Cooling air for a drone's battery enters at the tail and must reach the pack through a fan. We need the passage between, about 4 l/s.

Coordinates: x right, y aft, z up, from the aircraft's datum.

- Intake: three slots in the tail cover's end, near y 234, together 48 wide and 21 high about x 0, z 50. Rain gets in here and must run out again.
- Outlet: four slots in the cover's front wall, near y 152, together 34 wide and 36 high about x 0, z 62.4.
- Fan: 40 x 40 x 20 mm, blowing forward, its front face at y 164, on the outlet's axis. It must come out sideways to the right without tools.

The piece is bonded inside the cover. A modem below reaches z 36 between y 184 and 216. Panel fittings fill the space above z 66 behind y 208. Ambient -20 to 50 C; 300 a year.

Intake and outlet differ in shape and sit 12 mm apart in height, with a fan pocket between. A mould for that hollow would need several cores, so at 300 a year it is printed in PA12 powder in one piece, with 1.2 mm walls. Only the roof behind the fan is thinner: it slopes at 45 degrees, which leaves 1.2 x cos 45 = 0.85 mm. That still prints, and it carries no load but the fan's slight suction.

From the outlet a 38 mm square channel runs straight through the fan's place. Behind the fan it changes over 21 mm into a flat mouth, 49 x 21 mm, round the intake slots. At 4 l/s the air moves at about 3 m/s in the square part and 4 in the mouth. The floor drops 4 mm on the way to the intake, so rain drains back out.

The pocket gives the fan 0.2 mm at its sides and is open to the right. Two slits in the roof free a tongue 8 mm wide, whose 0.8 mm barb snaps behind the fan. Over some 16 mm of length that bends the nylon by about 0.5%. Flanges at both ends give the adhesive its area.

The part in CadQuery (millimetres):

```python
"""Battery duct. From the tail's intake to the pack's port; its floor falls toward the intake. The fan slides in from the right, behind a snap tongue."""

import itertools
import math
import cadquery as cq

WALL = 1.5
DRAFT = 0.7
DECK_Z = 22
TAIL_ROWS = ((154.5, 68.5, 129, 0.8, -DRAFT), (205, 68, 128, 0.8, 0), (232, 56, 116, 0.7, DRAFT), (236, 30, 86, 0.6, DRAFT))
SKIRT_Z, TAIL_SHOULDER_Z = 13, 60
DUCT_WALL = 1.2
DUCT_FLANGE = 4
INTAKE_Z = 50
INTAKE_SLOTS = (48, 6, 7.6, 3)
PACK_FAN_Y = 164
PACK_FAN_T = 20
FAN_W = 40
BATTERY_Y = 103.5
BATTERY_W = 95.4
CELL_L = 70.4
HOLDER_LIP = 1.2
HEATER_T = 2.5
HOLDER_Z = WALL + HEATER_T
HOLDER_TOP = HOLDER_Z + CELL_L + 2 * HOLDER_LIP
BAND_Z = (HOLDER_Z + HOLDER_TOP) / 2  # the middle of the cells' bare band, between the holders
PACK_DRAFT = 0.5
BAY_HALF, BAY_PLAY, GABLE_Z = 36, 0.2, 94


def sin(degrees):
    return math.sin(math.radians(degrees))


def cos(degrees):
    return math.cos(math.radians(degrees))


def tan(degrees):
    return math.tan(math.radians(degrees))


def block(xs, ys, zs):
    return cq.Workplane("XY", origin=(xs[0], ys[0], zs[0])).box(xs[1] - xs[0], ys[1] - ys[0], zs[1] - zs[0], centered=False)


def blend(rows, t):
    """The row at t on the smooth curve that control rows span."""
    while len(rows) > 1:
        rows = [[a + (b - a) * t for a, b in zip(p, q)] for p, q in zip(rows, rows[1:])]
    return rows[0]


def even(rows, count):
    """So many rows, at even steps along that curve."""
    fine = [blend(rows, k / 200) for k in range(201)]
    run = [0, *itertools.accumulate(math.dist(a[:3], b[:3]) for a, b in zip(fine, fine[1:]))]
    return [min(zip(run, fine), key=lambda step: abs(step[0] - run[-1] * k / (count - 1)))[1] for k in range(count)]


def arch(y, half, top, full, lean, low, shoulder):
    """A cover's section: upright sides with draft, and a crown that is round at a fullness of 0.55 and square at 1."""
    width = lambda z: half - (z - SKIRT_Z) * tan(DRAFT)
    knee = shoulder + full * (top - shoulder)
    plane = cq.Plane(origin=(0, y, 0), xDir=(1, 0, 0), normal=(0, -cos(lean), -sin(lean)))
    return (
        cq.Workplane(plane)
        .moveTo(width(low), low)
        .lineTo(width(shoulder), shoulder)
        .bezier([(width(knee), knee), (full * width(shoulder), top), (0, top)], includeCurrent=True)
        .bezier([(-full * width(shoulder), top), (-width(knee), knee), (-width(shoulder), shoulder)], includeCurrent=True)
        .lineTo(-width(low), low)
        .close()
        .val()
    )


def inset_rows(rows, wall):
    """Control rows moved inward by a wall."""
    moved = []
    for k, (y, half, top, full, lean) in enumerate(rows):
        before, after = rows[max(k - 1, 0)], rows[min(k + 1, len(rows) - 1)]
        slope = math.atan2(after[1] - before[1], after[0] - before[0])
        dy = wall if k == 0 else -wall if k == len(rows) - 1 else wall * math.sin(slope)
        moved.append((y + dy, half - wall * max(math.cos(slope), 0.3), top - wall, full, lean))
    return moved


def tail_room():
    """The room inside the tail cover's skin."""
    sections = [arch(*row, -5, TAIL_SHOULDER_Z) for row in even(inset_rows(TAIL_ROWS, WALL), 14)]
    return cq.Workplane(obj=cq.Solid.makeLoft(sections))


def tenon_room():
    """The room inside the tenon on the bay's rear wall, up to its gable."""
    low = DECK_Z - 2
    face = lambda z: BATTERY_Y + BATTERY_W / 2 + BAY_PLAY + WALL + (z - DECK_Z) * tan(PACK_DRAFT)
    return (
        cq.Workplane("YZ")
        .polyline([(face(low), low), (face(low) + 6, low), (face(GABLE_Z) + 6, GABLE_Z), (face(GABLE_Z), GABLE_Z)])
        .close()
        .extrude(BAY_HALF - WALL, both=True)
    )


def rounded(y, level, width, height, r):
    """A rounded rectangle's wire, upright at y."""
    wire = cq.Workplane("XZ", origin=(0, y, level)).rect(width, height).val()
    return wire.fillet2D(r, wire.Vertices())


z, fan_back, tenon, end, half = DECK_Z + BAND_Z, PACK_FAN_Y + PACK_FAN_T, BATTERY_Y + BATTERY_W / 2, TAIL_ROWS[-1][0], FAN_W / 2 + 0.2
fan_mid = PACK_FAN_Y + PACK_FAN_T / 2
throat, mouth = (z, FAN_W - 2, FAN_W - 2), (INTAKE_Z, INTAKE_SLOTS[0] + 1, INTAKE_SLOTS[1] + (INTAKE_SLOTS[3] - 1) * INTAKE_SLOTS[2])  # z, width, height


def passage(wall):
    """The air's way from the pack to the intake, grown by a wall."""
    sections = [
        rounded(y, level, width + 2 * wall, height + 2 * wall, 3 + wall)
        for y, (level, width, height) in ((tenon, throat), (fan_back + 2, throat), (fan_back + 23, mouth), (end, mouth))
    ]
    return cq.Workplane(obj=cq.Solid.makeLoft(sections, True))


duct = cq.Workplane("XY", origin=(1, fan_mid, z)).box(2 * (half + DUCT_WALL) + 2, PACK_FAN_T + 0.3 + 2 * DUCT_WALL, 2 * (half + DUCT_WALL))
for y, (level, width, height) in ((tenon + 2, throat), (end - 2.2, mouth)):  # flanges, bonded to the cover
    flange = (
        cq.Workplane("XY", origin=(0, y, level))
        .box(width + 2 * DUCT_FLANGE + 2, 2 * 1.7, height + 2 * DUCT_FLANGE)
        .edges("|Y")
        .fillet(3)
    )
    duct = duct.union(flange)
duct = duct.union(passage(DUCT_WALL)).cut(passage(0))
duct = duct.cut(block((-half, FAN_W), (PACK_FAN_Y - 0.15, fan_back + 0.15), (z - half, z + half)))  # the fan's pocket

barb = (
    cq.Workplane("XZ", origin=(0, fan_mid, 0))
    .polyline([(half, z + half), (half, z + half - 0.8), (half + 0.6, z + half - 0.8), (half + DUCT_WALL + 2, z + half)])
    .close()
    .extrude(4, both=True)
)
duct = duct.union(barb)  # the tongue's barb
for side in (1, -1):
    y = fan_mid + side * 4.4
    duct = duct.cut(block((4, FAN_W), (y - 0.4, y + 0.4), (z, z + FAN_W)))

duct = duct.intersect(tail_room().union(tenon_room()))

result = duct
```
